On the front of a saw's shoe, a clamp holds the bevel setting. The user must tighten and free it by hand, often in gloves. Design the piece that turns the clamp's nut.

Distances are from the washer's face, outward along the bolt:
- The nut is a standard M6, 10 mm across flats and 5.2 high, seated at 0.
- The bolt ends at 10.4 when clamped.
- Nut and washer lie in a well 18.4 mm wide at its floor, whose rim is at 11.4.
- Beyond the rim there is room to turn within 25 mm of the axis, and from 18 outward within 55 mm.

About 30 N from the fingers must give at least 800 N of clamping. The nut must not drop out when the clamp is loose. Rain, dust and knocks are normal. 100,000 a year.

Clamping 800 N on an M6 thread takes about 0.2 × 6 × 800 = 960 N mm, so 30 N must act at least 32 mm out. The arm reaches 41 mm from the axis, which leaves 9 mm beyond that. This is about half a fingertip's width, so a finger at the very end of the arm has its middle at about 32 mm. That just gives the 800 N, with nothing to spare. In a work glove the fingertip is about 24 mm wide, its middle comes to 29 mm, and 30 N clamp only 30 × 29 / (0.2 × 6) = 725 N. So the arm as drawn is too short for gloves and must reach 50 mm. The gloved finger's middle is then at 38 mm, which gives 950 N, and the arm's outer corner turns within 53 mm of the axis, where 55 mm are free.

I mould the lever in PA6-GF30 round the nut itself. The nut is then held for good, and no screw is needed. A 14.6 mm round stem goes down the well with 1.9 mm to spare each side and leaves about 1.5 mm of nylon over the nut's corners. It starts 0.4 mm above the washer, so steel and not plastic takes the clamping force.

Above the nut a 7 mm wide pocket gives the bolt's end room up to 11.9 mm. The hub outside the rim is cored from one side to walls of 2 to 3 mm, because a solid lump would sink as it cools.

CAD program (FreeCAD, mm):

```python
"""Bevel lever. It is moulded round its nut."""

import FreeCAD as App
import Part
from FreeCAD import Vector
from math import cos, pi, sin, tan

POST_X = -152
POST_FLOOR = -139


def rectangle(u0, v0, u1, v1, radius=0):
    return [(u0, v0, radius), (u1, v0, radius), (u1, v1, radius), (u0, v1, radius)]


def outline(corners, x, z, inset=0):
    """The wire inside rounded corners (counterclockwise), across x at height z, moved in by inset."""
    points = [Vector(u, v, 0) for u, v, _ in corners]

    def ways(ring):
        return [((p - ring[i - 1]).normalize(), (ring[(i + 1) % len(ring)] - p).normalize()) for i, p in enumerate(ring)]

    moved = [p + Vector(0, 0, 1).cross(a + b) * (inset / (1 + a.dot(b))) for p, (a, b) in zip(points, ways(points))]
    rounds = []
    for p, (a, b), c in zip(moved, ways(moved), corners):
        radius = max(c[2] - inset * (1 if a.cross(b).z > 0 else -1), 0.3)
        half = a.getAngle(b) / 2
        arc = (p - a * (radius * tan(half)), p + (b - a).normalize() * (radius * (1 / cos(half) - 1)), p + b * (radius * tan(half)))
        rounds.append([Vector(x, q.x, z + q.y) for q in arc])

    edges = []
    last = rounds[-1][2]
    for start, middle, end in rounds:
        edges.append(Part.LineSegment(last, start).toShape())
        edges.append(Part.Arc(start, middle, end).toShape())
        last = end
    return Part.Wire(edges)


def drafted(corners, z, *levels):
    """A loft through one outline at several levels (place, inset)."""
    return Part.makeLoft([outline(corners, x, z, inset) for x, inset in levels], True, True)


BEVEL_NUT = (6, 10, 5.2)
LEVER_ROOT = POST_FLOOR - 1.6 - POST_X + 1.5  # from the washer to the lever's hub
BEVEL_HUB = [(-11, 0, 0.6), (11.4, 0, 0.6), (11.4, 12.4, 1), (-1, 12.9, 3), (-7, 7.5, 8)]
BEVEL_ARM = [(-2, 8, 1.5), (16.2, 7, 6), (16.2, 29.5, 2.5), (12, 29.5, 1.2), (12, 12, 3), (-1, 12, 1.5)]


def bevel_lever_hollows():
    """One cores out the hub, the other leaves room for the end of the bolt."""
    return [
        drafted([(-6.6, 2.2, 0.6), (9.2, 2.2, 1), (9.2, 10, 1), (-0.6, 10.3, 2), (-4.4, 6.4, 4)], LEVER_ROOT, (-8, 0), (5.6, 0.25)),
        drafted(rectangle(-3.5, BEVEL_NUT[2] - 0.15, 3.5, LEVER_ROOT - 1, 0.3), 0, (-8, 0), (3.8, 0.12)),
    ]


def make_nut(flats, high):
    """The room the nut takes up, its bore included."""
    profile = Part.makePolygon([
        Vector(0, 0, 0),
        Vector(0, flats / 2, 0),
        Vector(0, 0.6 * flats, 0.08 * flats),
        Vector(0, 0.6 * flats, high - 0.08 * flats),
        Vector(0, flats / 2, high),
        Vector(0, 0, high),
        Vector(0, 0, 0),
    ])
    corners_off = Part.Face(profile).revolve(Vector(0, 0, 0), Vector(0, 0, 1), 360)
    radius = flats / 2 / cos(pi / 6)
    corners = [Vector(radius * cos(i * pi / 3), radius * sin(i * pi / 3), 0) for i in range(6)]
    hexagon = Part.Face(Part.makePolygon(corners + corners[:1]))
    return hexagon.extrude(Vector(0, 0, high)).common(corners_off)


lever = (
    drafted(BEVEL_HUB, LEVER_ROOT, (-8, 0.15), (0, 0), (8, 0.15))
    .fuse(drafted(BEVEL_ARM, LEVER_ROOT, (0, 0), (40, 0.4), (41, 1)))
    .fuse(Part.makeCylinder(14.6 / 2, LEVER_ROOT + 0.5 - 0.4, Vector(0, 0, 0.4)))
    .cut(make_nut(*BEVEL_NUT[1:]))
)
for hollow in bevel_lever_hollows():
    lever = lever.cut(hollow)

result = lever.removeSplitter()
Part.show(result)
```
